Front half of a 32 A, 400 V industrial plug. Datum: shroud mouth, z toward the cable; 90° is up.

- Socket: shroud 63.4 outside, 55.6 clear inside, 46 deep to the floor; key at 270°, 6 wide, out to radius 37.6.
- Pins: four of 5.96, one of 7.96 at 270°, 72° apart on a 30.3 circle, floating at least 0.15 a side. Shoulders seat at z 48.6 and pull 30 N each; plugging in pushes each pin toward the cable as hard, through the carrier onto its screws.
- Contact carrier: 60 across, from z 48.6, its underside cut flat at y -28.3 or higher as far as z 59.1; three 2.9 x 9.5 tapping screws at radius 23.5, at 90°, 234° and 306°, heads seated at z 59.1, through 2 mm.
- Housing: bore 71.4, seat at z 50. Ledges inside radius 35.7 reach in to 34.2, z 50 to 53.5, at top and both sides; 40° turn.
- O-ring 62 x 2 at z 59.7, in a 67 bore.
- Catch groove in the housing's underside, stop wall at x -8; must resist 4 N·m and free under a 3 mm blade.
- Splashes; self-extinguishing; 200,000 a year.

The socket sets the shroud; the rear must hold contacts, housing and seal in one piece. Injection-moulded PA6 V0 insulates and is flexible enough for a moulded spring.

The floor is 2.6 mm thick, with holes 0.3 mm over the nominal pin sizes for float. Behind it, three blind bosses, 6.4 mm across and 8.5 mm high, take the carrier's screws without piercing the floor.

A spigot 66.6 mm across carries three bayonet lugs, 2.9 mm thick, with ramped ends that find the ledges. Its ring groove has a 63.6 mm floor, which squeezes the cord about 15%.

The latch is a pawl 20 mm long and 2.2 mm thick. It meets the groove's wall end-on, so 4 N·m puts about 119 N along it, yet a blade bends it with some 7 N. The spigot's wall steps inward behind it, which keeps the pawl's pocket closed to the wiring space.

The key is a web 4 mm wide between two end plates 6 mm wide, which avoids a thick lump.

The part in FreeCAD (millimetres):

```python
"""Front body."""

import math
import FreeCAD as App
import Part
from FreeCAD import Vector

DRAFT = 0.6
PLAY = 0.2  # a side, between mouldings
FAR = 45  # a radius clear of the rim
SHROUD_R, BORE_R, FLOOR_Z = 63.4 / 2, 55.6 / 2, 46
PIN_CIRCLE_R = 30.3 / 2
PIN_D = 6
EARTH_D = 8
POLES = 5
EARTH_ANGLE, *LINE_ANGLES = [270 + 360 / POLES * k for k in range(POLES)]
KEY_W, KEY_R, KEY_Z = 6, 37.6, 0.8
BAND_Z, WAIST_R, WAIST_Z, ROOT_R, ROOT_Z = 11.5, 30.3, (19.5, 39), 31.2, 42
KEY_L, KEY_PLATE, KEY_WEB = 12.4, 1.6, 4
PANEL_Y, PANEL_Z, PANEL_DEPTH = (-14, 15), (17, 36.5), 0.25
RING_D, RING_H = 12, 1.5
MARK_D, MARK_R, MARK_DEPTH = 6.5, 21.3, 0.15
FLANGE_R, SEAT_Z = 35.5, 50
BACK_Z = 48.6  # back of the floor
PIN_FLOAT = 0.15  # a side
SPIGOT_R, SPIGOT_BORE_R, SPIGOT_Z = 33.3, 30.3, 62
BOSS_D, BOSS_H, BOSS_ROOT, PILOT_D = 6.4, 8.5, 0.8, 2.3
BOSS_CIRCLE_R, BOSS_GAPS = 23.5, (0, 2, 4)  # in three of the five gaps between the poles, so the carrier fits one way only
WINDOW_Z = (53.5, 57)
TOP_WINDOW = 10
SIDE_WINDOWS = ((-7, -0.5), (-19.5, -10.5))  # heights
CAM_LAP = 0.8
RAMP_L = 2.5
RAMP_H = 0.4
PAWL_X, PAWL_Y, PAWL_L, PAWL_T, PAWL_ANGLE, PAWL_Z, PAWL_FOOT = 12, -31, 20, 2.2, 9, (51.4, 56.2), 4
SLIT = 1
FLAT_WALL = 1.5
ORING_CORD = 2
SQUEEZE = 0.3
ORING_Z = 59.7
ORING_GROOVE_W = 2.6
JOINT_R = 33.5
CAM_END = TOP_WINDOW + CAM_LAP
ORING_SEAT_R = JOINT_R - ORING_CORD + SQUEEZE
FLAT_Y, FLAT_Z = PAWL_Y + SLIT + FLAT_WALL, PAWL_Z[1] + SLIT + FLAT_WALL  # the spigot's wall steps in behind the pawl
PAWL = App.Placement(Vector(PAWL_X, PAWL_Y, 0), App.Rotation(Vector(0, 0, 1), 180 + PAWL_ANGLE))  # x runs along the pawl, y outward from its inner face
X, Y, Z = Vector(1, 0, 0), Vector(0, 1, 0), Vector(0, 0, 1)


def lean(length, angle=DRAFT):
    return length * math.tan(math.radians(angle))


def outline(across, *corners):
    """An upright face from its corners, (along across, z); a third number rounds that corner."""
    points = [across * corner[0] + Z * corner[1] for corner in corners]
    bends = []
    for k, corner in enumerate(corners):
        point = points[k]
        if len(corner) == 2:
            bends.append([point])
            continue
        radius = corner[2]
        back = (points[k - 1] - point).normalize()
        ahead = (points[(k + 1) % len(points)] - point).normalize()
        half = back.getAngle(ahead) / 2
        reach = radius / math.tan(half)
        middle = point + (back + ahead).normalize() * (radius / math.sin(half) - radius)
        bends.append([point + back * reach, middle, point + ahead * reach])
    edges = []
    for last, bend in zip(bends[-1:] + bends, bends):
        edges.append(Part.LineSegment(last[-1], bend[0]).toShape())
        if len(bend) == 3:
            edges.append(Part.Arc(*bend).toShape())
    return Part.Face(Part.Wire(edges))


def turned(*corners):
    """The section of (r, z) corners, revolved about Z."""
    return outline(X, *corners).revolve(Vector(0, 0, 0), Z, 360)


def span(first, second):
    """The corners of a rectangle over two ranges."""
    return [(first[0], second[0]), (first[1], second[0]), (first[1], second[1]), (first[0], second[1])]


def prism(across, corners, start, length):
    """An upright outline, moved to start and extruded by the vector length."""
    return outline(across, *corners).translated(start).extrude(length)


def poles():
    """Angle and pin of each contact, earth first."""
    return [(EARTH_ANGLE, EARTH_D), *[(angle, PIN_D) for angle in LINE_ANGLES]]


def polar(radius, angle, z):
    return Vector(radius * math.cos(math.radians(angle)), radius * math.sin(math.radians(angle)), z)


def boss_places(z=0):
    return [polar(BOSS_CIRCLE_R, EARTH_ANGLE + 360 / POLES * (gap + 0.5), z) for gap in BOSS_GAPS]


def pawl_pocket():
    """The room in the spigot in which the pawl bends."""
    length = PAWL_L + 2 * PAWL_FOOT
    ends = []
    for x, grow in ((PAWL_X, 0), (PAWL_X - length, lean(length))):
        corners = span((-FAR - grow, PAWL_Y + SLIT + grow), (PAWL_Z[0] - SLIT - grow, PAWL_Z[1] + SLIT + grow))
        ends.append(Part.makePolygon([Vector(x, y, z) for y, z in corners + corners[:1]]))
    return Part.makeLoft(ends, True, True)


front, back = WINDOW_Z[0] + PLAY, WINDOW_Z[1] - 2 * PLAY
groove = (ORING_Z - ORING_GROOVE_W / 2, ORING_Z + ORING_GROOVE_W / 2)

# three bayonet lugs with lead-in ramps
cams = []
for across, start, low, high, length in ((Y, X * -FAR, SIDE_WINDOWS[1][0] - CAM_LAP, SIDE_WINDOWS[0][1] + CAM_LAP, X * (2 * FAR)),
                                         (X, Y * FAR, -CAM_END, CAM_END, Y * (-FAR / 2))):
    cams.append(prism(across, [(low, front + RAMP_H), (low + RAMP_L, front), (high - RAMP_L, front), (high, front + RAMP_H), (high, back), (low, back)],
                      start, length))
# and the pawl's foot
cams.append(Part.makeBox(PAWL_FOOT, PAWL_T - PAWL_Y, PAWL_Z[1] - SEAT_Z, Vector(PAWL_X, PAWL_Y - PAWL_T, SEAT_Z)))
rim = turned(*span((SPIGOT_R - 1, FLANGE_R), (SEAT_Z, SPIGOT_Z)))
cams = [cam.common(rim) for cam in cams]

# the flat starts 1 mm down in the floor
flat = prism(Y, [(-FAR, BACK_Z - 1), (FLAT_Y + lean(1), BACK_Z - 1), (FLAT_Y - lean(FLAT_Z - BACK_Z), FLAT_Z), (-FAR, FLAT_Z)],
             X * -FAR, X * (2 * FAR))
flat = flat.common(Part.makeCylinder(SPIGOT_BORE_R + 1, 2 * FLAT_Z))

# rating panel
panel = prism(Y, [(*corner, 1.5) for corner in span(PANEL_Y, PANEL_Z)], Vector(0, 0, 0), X * FAR)
panel = panel.cut(Part.makeCylinder(WAIST_R - PANEL_DEPTH, FLOOR_Z))

body = turned((BORE_R + lean(FLOOR_Z), 0, 0.8), (SHROUD_R, 0, 1.2), (SHROUD_R, BAND_Z, 6), (WAIST_R, WAIST_Z[0], 20),
              (WAIST_R, WAIST_Z[1], 4), (ROOT_R, ROOT_Z, 3), (ROOT_R, FLOOR_Z, 0.4), (FLANGE_R, FLOOR_Z + lean(FLANGE_R - ROOT_R, 3), 0.7),
              (FLANGE_R, SEAT_Z), (SPIGOT_R, SEAT_Z, 0.4), (SPIGOT_R, groove[0]), (ORING_SEAT_R, groove[0], 0.3), (ORING_SEAT_R, groove[1], 0.3),
              (SPIGOT_R, groove[1]), (SPIGOT_R, SPIGOT_Z, 0.5), (SPIGOT_BORE_R + lean(SPIGOT_Z - BACK_Z), SPIGOT_Z),
              (SPIGOT_BORE_R, BACK_Z, 0.3), (0, BACK_Z), (0, FLOOR_Z), (BORE_R, FLOOR_Z, 0.5))
body = body.cut(panel)

# key: a web between two plates
for width, tip, start, length in ((KEY_W, KEY_R, 0, KEY_PLATE), (KEY_WEB, KEY_R - PLAY, 0, KEY_L), (KEY_W, KEY_R, KEY_L - KEY_PLATE, KEY_PLATE)):
    half, z = width / 2, KEY_Z + start
    left, right = Vector(-half, half - tip, z), Vector(half, half - tip, z)
    nose = Part.Arc(left, Vector(0, -tip, z), right).toShape()
    sides = Part.makePolygon([right, Vector(half, -WAIST_R, z), Vector(-half, -WAIST_R, z), left])
    body = body.fuse(Part.Face(Part.Wire([nose, *sides.Edges])).extrude(Z * length))

# floor: creepage rings round the live pins, ejector pads, pin holes
body = body.multiFuse([Part.makeCone(RING_D / 2 - lean(RING_H, 5), RING_D / 2, RING_H, polar(PIN_CIRCLE_R, angle, FLOOR_Z - RING_H))
                       for angle in LINE_ANGLES])
for k in range(POLES):
    place = polar(MARK_R, EARTH_ANGLE + 360 / POLES * (k + 0.5), FLOOR_Z - MARK_DEPTH)
    body = body.cut(Part.makeCylinder(MARK_D / 2, 2 * MARK_DEPTH, place))
for angle, pin in poles():
    body = body.cut(Part.makeCylinder(pin / 2 + PIN_FLOAT, 10, polar(PIN_CIRCLE_R, angle, FLOOR_Z - 5)))

# blind bosses for the carrier's screws, close to the shroud's wall
boss = turned((PILOT_D / 2 - lean(BOSS_H), 0), (BOSS_D / 2, -1), (BOSS_D / 2 + 1, 0), (BOSS_D / 2, 0, BOSS_ROOT),
              (BOSS_D / 2 - lean(BOSS_H), BOSS_H, 0.4), (PILOT_D / 2, BOSS_H))
body = body.multiFuse([boss.translated(place) for place in boss_places(BACK_Z)])

body = body.fuse(flat)
body = body.cut(pawl_pocket())
body = body.multiFuse(cams).removeSplitter()
pawl = [(-1, PAWL_Z[0]), (PAWL_L, PAWL_Z[0] + lean(PAWL_L)), (PAWL_L, PAWL_Z[1] - lean(PAWL_L)), (-1, PAWL_Z[1])]
body = body.fuse(prism(X, pawl, Vector(0, 0, 0), Y * PAWL_T).transformed(PAWL.toMatrix()))

result = body.removeSplitter()
Part.show(result)
```
